- Flat outer side of the cloth sleeve on a robot chef's fixed upper arm.
- Datum: the elbow's axis, where it meets the plane of the dough board's top face; y along the arm toward the shoulder, z up along the axis.
- The steel arm under it is a flat-sided box from z -52.5 to 76.5, ending at y 536, with corner radii of 30 (lower) and 59 (upper) at the shoulder.
- A cloth strip wraps the arm's underside, shoulder and top. Its inner face lies 2 mm off the steel on top and at the shoulder, and 4 mm off underneath. It is cut at finished width, with no seam allowance.
- The sleeve ends at y 135, where a separate elastic oversleeve covers its edge.
- It comes off for washing, and guests see it from close by. 300 a year.

This side is flat, so all the shape sits in its outline, which follows the wrapped strip: from y 135 to the shoulder, with corners of 32 and 61 mm, 2 mm larger than the steel's.

It is cut flat from polyester-cotton. The strip has no allowance, so this panel carries it: 10 mm along the underside, round the shoulder and along the top, turned in under the strip. The flat stops 2 mm short of the strip's inner face, which is the room the fold takes. On top the folded cloth still clears the steel by 1 mm, so the sleeve slides on and off.

Round the two corners the allowance is cut into tabs on straight steps of at most 16 mm, with 2 mm notches between them, so that it turns without puckering.

The edge at the elbow stays unfolded. The oversleeve hides it, and a fold there would show as a ridge. Left raw, though, it would fray in the wash and shed threads, and so would the allowance's cut edge: the panel is overlocked all round before the notches are cut and the sleeve is sewn, which adds no fold. Along the top, the overlock's thread takes up about half of the 1 mm over the steel. The 12 notches cut through it, so their sides are sealed with a washable fray stopper.

CAD program (FreeCAD, mm):

```python
"""Sleeve outside. It is drawn lying flat: x is the brief's y, and y is its z. The outer face lies on z = 0, and the allowance turns up, toward the arm."""

import math
import FreeCAD as App
import Part
from FreeCAD import Vector

CLOTH = 1
ARM_END = 477
ARM_Z0 = -52.5
ARM_Z1 = 76.5
ARM_R, ARM_HEEL_R = 59, 30
ARM_BACK = ARM_END + ARM_R
ALLOWANCE, NOTCH, NOTCH_STEP = 10, 2, 16  # seams are lapped: the flat panel's allowance turns under the band, and is notched round curves
SLEEVE_END, SLEEVE_SAG, SLEEVE_EASE = 135, 2, 2


def flange(start, end, t, radius, drop):
    """Bends up from the edge of a flat that lies on z = 0, to the left of the way from start to end; drop is its height over the flat's underside."""
    way = (end - start).normalize()
    out = Vector(way.y, -way.x, 0)

    def at(x, z):
        return start + out * x + Vector(0, 0, z)

    outer = radius + t
    c = math.sqrt(0.5)
    section = Part.Wire([
        Part.LineSegment(at(-t, 0), at(0, 0)).toShape(),
        Part.Arc(at(0, 0), at(outer * c, outer - outer * c), at(outer, outer)).toShape(),
        Part.LineSegment(at(outer, outer), at(outer, drop)).toShape(),
        Part.LineSegment(at(outer, drop), at(radius, drop)).toShape(),
        Part.LineSegment(at(radius, drop), at(radius, outer)).toShape(),
        Part.Arc(at(radius, outer), at(radius * c, outer - radius * c), at(0, t)).toShape(),
        Part.LineSegment(at(0, t), at(-t, t)).toShape(),
        Part.LineSegment(at(-t, t), at(-t, 0)).toShape(),
    ])
    return Part.Face(section).extrude(end - start)


def arm_outline(grow, mouth, sag):
    """The upper arm from the side: along its underside, round the shoulder and back along its top."""
    return [
        Vector(mouth, ARM_Z0 - grow - sag, 0),
        Vector(ARM_BACK + grow, ARM_Z0 - grow - sag, 0),
        Vector(ARM_BACK + grow, ARM_Z1 + grow, 0),
        Vector(mouth, ARM_Z1 + grow, 0),
    ]


RAW = 0  # overlocked, but not folded
TURNED_UP = 2 * CLOTH


def chords(points, radii):
    """A rounded path in short straight steps, which all stay on it or to its left."""
    steps = [points[0]]
    for before, at, after, radius in zip(points, points[1:], points[2:], radii):
        come, go = (at - before).normalize(), (after - at).normalize()
        turn = come.getAngle(go)
        start = at - come * (radius * math.tan(turn / 2))
        centre = start + Vector(-come.y, come.x, 0) * radius
        count = math.ceil(radius * turn / NOTCH_STEP)
        for k in range(count + 1):
            step = App.Rotation(Vector(0, 0, 1), math.degrees(turn * k / count))
            steps.append(centre + step.multVec(start - centre))
    return steps + [points[-1]]


def allowances(points, kinds):
    """The flat, which lies to the left of the way round the corners, and the allowances on its edges."""
    ways = [(b - a).normalize() for a, b in zip(points, points[1:] + points[:1])]
    flat = []
    for k, p in enumerate(points):
        come, go = ways[k - 1], ways[k]
        flat.append(p + (go * kinds[k - 1] - come * kinds[k]) * (1 / come.cross(go).z))
    flaps = []
    for start, end, way, kind in zip(flat, flat[1:] + flat[:1], ways, kinds):
        if kind == TURNED_UP:
            trim = way * (NOTCH / 2)
            flaps.append(flange(start + trim, end - trim, CLOTH, CLOTH, ALLOWANCE + 2 * CLOTH))
    return Part.Face(Part.makePolygon(flat + flat[:1])), flaps


def sleeve_seam():
    """Inside the sleeve's wrap."""
    return chords(arm_outline(SLEEVE_EASE, SLEEVE_END, SLEEVE_SAG), [ARM_HEEL_R + SLEEVE_EASE, ARM_R + SLEEVE_EASE])


corners = sleeve_seam()
flat, flaps = allowances(corners, [TURNED_UP] * (len(corners) - 1) + [RAW])

result = flat.extrude(Vector(0, 0, CLOTH)).multiFuse(flaps).removeSplitter()
Part.show(result)
```
